Hold the front bearing of a small servo motor in its aluminium shield, also when the warm seat has let go of it. The bearing is 20 x 47 x 14. Datum: its axis and its rear face, z = 0, z towards the rotor.

The flat face of the outer ring runs from 39 to 45.8 mm diameter; inside that are the seal and the turning inner ring. The shield's bosses end at z = -0.2, so the bearing stands proud. They have M3 threads 9 mm deep on a 54.5 mm circle at 90, 210 and 330 degrees.

The shaft can push rearwards with 200 N. The winding's supports begin at radius 31.6, and the rotor turns from z = 5.5 on; screw heads need 2.4 mm. It runs at up to 100 C in a closed, dry space. We build 20,000 a year.

A flat ring is enough: it presses on the outer ring and is pulled down by three screws. It is stamped from 2 mm S355 and zinc plated.

The 40 mm hole stays clear of the seal and the inner ring, and leaves 2.9 mm of the outer ring's flat face to press on. The outside is 62 mm. That leaves 2 mm of metal beyond each 3.4 mm screw hole and 0.6 mm to the winding's supports.

The bearing stands 0.2 mm proud, so the plate touches it before the bosses and the screws' force goes into the bearing. The shaft's 200 N adds only 67 N to each screw.

With 2 mm of plate and 2.4 mm of screw head, 1.1 mm remains to the turning rotor. A thicker plate would use up that gap.

The model, in CadQuery:

```python
"""Bearing keeper 110."""

import cadquery as cq
import math

THREADS = {2: (0.4, 2.4), 2.5: (0.45, 2.9), 3: (0.5, 3.4), 4: (0.7, 4.5), 5: (0.8, 5.5), 6: (1, 6.6)}  # pitch, clearance hole
KEEPER_ANGLES = (90, 210, 330)
BEARINGS = {6203: (17, 40, 12), 6204: (20, 47, 14), 6205: (25, 52, 15), 6207: (35, 72, 17)}  # bore, outside, width


class Frame:
    """The sizes of one motor."""

    def __init__(self, front_bearing, keeper_circle, keeper):
        self.front_bearing = front_bearing
        self.keeper_circle = keeper_circle
        self.keeper = keeper  # thickness, rim outside the screws


F110 = Frame(front_bearing=6204, keeper_circle=54.5, keeper=(2, 3.75))


def polar(r, angle):
    return (r * math.cos(math.radians(angle)), r * math.sin(math.radians(angle)))


def keeper_sizes(m):
    """Outside and inside diameter: the plate bears on the bearing's outer ring alone."""
    return m.keeper_circle + 2 * m.keeper[1], BEARINGS[m.front_bearing][1] - 7


m = F110

outside, inside = keeper_sizes(m)
keeper = (
    cq.Workplane("XY")
    .circle(outside / 2)
    .circle(inside / 2)
    .pushPoints([polar(m.keeper_circle / 2, angle) for angle in KEEPER_ANGLES])
    .circle(THREADS[3][1] / 2)
    .extrude(m.keeper[0])
)

result = keeper
```
